Rotor shaft for a small stepper motor, 50,000 a year. Positions are from its rear end.

Two bearings with 5 mm bores sit at 0 to 5 mm and 39.1 to 44.1 mm; their inner rings are 8.5 mm across, and only those rings may be touched. A pinion with a 4.99 mm bore is pressed over the front end from 44.6 mm and bottoms at 49.1 mm. It must run true with the bearings.

From 6.1 to 37.1 mm the shaft carries four toothed iron cores, whose bores will be made to suit you, and two ring magnets with 7.3 mm bores. The magnets are magnetised lengthwise, are brittle, and must not be pressed. A spring loads the shaft forward with 20 N. Torque reaches 0.6 N m in a knock, at up to 600 rpm.

The shaft runs through the magnets from one pole to the other, so ordinary steel would short part of their flux. Stainless 303 is close to non-magnetic and turns freely.

The middle is 7 mm across. That clears the magnets by 0.15 mm all round and gives each bearing a 1 mm shoulder that stays well inside its 8.5 mm inner ring. The shoulders are 34.1 mm apart, at 5 and 39.1 mm. The middle is knurled where the cores are pressed on. The magnets slide over the outer cores' knurl on their way in, so its crests may be at most 7.1 mm across, which leaves 0.1 mm all round.

Both ends are ground to 5.005 mm for a light press in the bearings. At the front a single journal runs on to 49.1 mm and takes the pinion too, so bearing and pinion share one ground surface. Torsion there is 16 × 600 / (π × 5³) = 24 MPa, which is low. Chamfers of 0.3 mm lead the pressed parts on.

The model, in build123d:

```python
"""Motor shaft."""

import math
from build123d import *

MOTOR_BORE = 5
MOTOR_W = 5
WAVE_H = 0.9
JOURNAL = 0.005
LEAD_IN = 0.3  # chamfer at the ends and the shoulders
CAP_H = 8.5
FLOOR = 1.5
STACK_L = 31
HUB_D = 7
SUN_SEAT_L = 4.5
STATOR_AT = -CAP_H - STACK_L
REAR_AT = STATOR_AT - CAP_H
FRONT_BEARING_AT = -FLOOR - MOTOR_W
REAR_BEARING_AT = REAR_AT + FLOOR + WAVE_H
SUN_AT = 0.5 - FLOOR
MOTOR_SHAFT_L = SUN_AT + SUN_SEAT_L - REAR_BEARING_AT
HUB_TO = FRONT_BEARING_AT - REAR_BEARING_AT


def turned(*profile):
    """A solid of revolution about z, from the (diameter, z) corners of its section."""
    with BuildPart() as solid:
        with BuildSketch(Plane.XZ):
            with BuildLine():
                Polyline([(d / 2, z) for d, z in profile], close=True)
            make_face()
        revolve(axis=Axis.Z)
    return solid.part


def spigot(d, root, end):
    """A round step from its root to its chamfered end."""
    lead = math.copysign(LEAD_IN, end - root)
    return turned((0, root), (d, root), (d, end - lead), (d - 2 * LEAD_IN, end), (0, end))


# the knurl under the cores is not modelled; one ground journal takes the front bearing and the pinion
with BuildPart() as shaft:
    middle = (MOTOR_W + HUB_TO) / 2
    for end, shoulder in ((0, MOTOR_W), (MOTOR_SHAFT_L, HUB_TO)):
        add(spigot(MOTOR_BORE + JOURNAL, middle, end))
        add(spigot(HUB_D, middle, shoulder))

result = shaft.part
```
